Design the fixed axle for the wheel that tightens a robot's rubber track. It sits between two plates whose faces are 104 mm apart. Measured from one face, two 6003 bearings (17 mm bore, 10 mm wide, inner rings 22.8 mm across) lie at 15 to 25 and 79 to 89 mm. Loose rings 15 mm long, 17.1 by 22 mm, fill the space between bearings and plates. The wheel's bore between the bearings is 30 mm.

Both plates have slots 9 mm wide, so that the axle can move to set the tension. M8 screws through them reach 10.4 mm into the space on one side and 13.4 mm on the other. The track can pull with 1.4 kN, shared by the bearings. It runs in dirty water. 400 a year, please.

The axle is also the strut between the plates, so it is exactly 104 mm long, and each end is tapped M8, 15 mm deep, for the longer screw. Once the screws are tight, the stack of ring, bearing and shoulder is held at both ends.

A 20 mm collar, 54 mm long, keeps the bearings apart. It touches only their inner rings and clears the wheel's bore by 5 mm all round. The ends are 17.01 mm: a light press for the bearings, while the loose rings still slide on.

Each bearing brings 700 N at 20 mm from a plate, so 14 N m. With the thread's core hole taken off, the 17 mm section has about 470 mm³, and the stress is 30 MPa. Strength is no issue; rust would be, so it is stainless 304, turned from both ends in a collet and passivated.

The part in build123d (millimetres):

```python
"""Idler axle."""

from build123d import *

INNER_FACE = 132
SIDE_FACE = 236
SPAN = SIDE_FACE - INNER_FACE
WHEEL_W = 76
WHEEL_IN = (SPAN - WHEEL_W) / 2
SPACER_L = WHEEL_IN + 1
PRESS = 0.02
BEARINGS = {"6001": (12, 17.1, 28, 8), "6002": (15, 20.4, 32, 9), "6003": (17, 22.8, 35, 10), "6005": (25, 32, 47, 12)}
PITCH = {3: 0.5, 4: 0.7, 5: 0.8, 6: 1, 8: 1.25}


def half_section(corners):
    """A turned piece's half section about z, through (diameter, z) or (diameter, z, chamfer)."""
    points, line = [Vector(c[0] / 2, c[1]) for c in corners], []
    for k, (corner, p) in enumerate(zip(corners, points)):
        line += [p + (q - p).normalized() * corner[2] for q in (points[k - 1], points[(k + 1) % len(points)])] if len(corner) > 2 else [p]
    with BuildSketch(Plane.XZ) as sketch:
        with BuildLine():
            Polyline(*line, close=True)
        make_face()
    return sketch.sketch


def tapped(d, depth):
    """The room of a blind tapped hole from z = 0 down: thread, three pitches of core hole, and the drill's point."""
    core, floor = round(d - PITCH[d], 1), -depth - 3 * PITCH[d]
    with BuildPart() as hole:
        revolve(half_section([(0, 0), (d, 0), (d, -depth), (core, -depth), (core, floor), (0, floor - 0.3 * core)]), Axis.Z)
    return hole.part


def facing(at, way):
    """A place whose z points along way."""
    return Plane(origin=at, z_dir=way).location


bearing = "6003"
collar = 20
screw = 8

d, seat = BEARINGS[bearing][0] + PRESS / 2, SPACER_L + BEARINGS[bearing][3]
with BuildPart() as axle:
    revolve(half_section([(0, 0), (d, 0, 0.6), (d, seat), (collar, seat, 0.3), (collar, SPAN - seat, 0.3), (d, SPAN - seat), (d, SPAN, 0.6), (0, SPAN)]), Axis.Z)
    with Locations(facing((0, 0, 0), (0, 0, -1)), (0, 0, SPAN)):
        add(tapped(screw, 15), mode=Mode.SUBTRACT)

result = axle.part
```
